A linear guide rail is screwed along a slotted aluminium post in a printer's mast, and this part takes its screws inside the slot. From the post's top end downward the rail has M4 holes at 30 mm and then every 60 mm, twenty in all. The M4 x 18 screws stand 5.8 mm into the slot behind its lips. The lips are 2.5 mm thick with an 8.2 mm gap; behind them the slot is 8 mm deep, 17 mm wide for the first 5 mm and then narrowing to 11 mm at its floor, and it is open at the post's top. A braking carriage can pull the rail off the post with 700 N at one screw. Fitters should not have to hunt for threads they can't see. 200 are needed each year.

Twenty loose nuts would each have to be found and lined up behind the rail. One bar with all twenty threads at the rail's own 60 mm pitch needs lining up once, at its end.

It is 16 mm wide, which leaves 1 mm of play in the slot and stops it turning with the screws. That width also laps each lip by almost 4 mm. It is 4 mm thick, and the screws pass through it with 1.8 mm to spare. At 700 N the thread's shear area, about π x 4 x 4 / 2 = 25 mm², sees 28 MPa, so mild steel is ample.

The length of 1200 mm puts the end threads 30 mm from either end. The bar slides in from the post's open top and finishes flush there.

It is sawn from bright flat bar, which needs no milling, then drilled and tapped in a jig that holds the pitch, and zinc plated.

The model, in CadQuery:

```python
"""Lower nut bar. Lies in the wall post's slot and takes the guide's screws"""

import cadquery as cq

BAR = 35
TROLLEY_BOTTOM = 150
TROLLEY_TOP = TROLLEY_BOTTOM + BAR
LOWER_POST = 1545
MAST_JOINT = TROLLEY_TOP + LOWER_POST
GUIDE_PITCH = 60
GUIDE_BOTTOM = 530
NUT_BAR = (16, 4)


def guide_steps(length):
    """Where the guide's screws stand, counted from the post's top end."""
    return [GUIDE_PITCH * (k + 0.5) for k in range(round(length / GUIDE_PITCH))]


length = MAST_JOINT - GUIDE_BOTTOM

result = (
    cq.Workplane("XY")
    .box(length, *NUT_BAR, centered=(False, True, False))
    .faces(">Z")
    .workplane(origin=(0, 0, NUT_BAR[1]))
    .pushPoints([(x, 0) for x in guide_steps(length)])
    .hole(4)
)
```
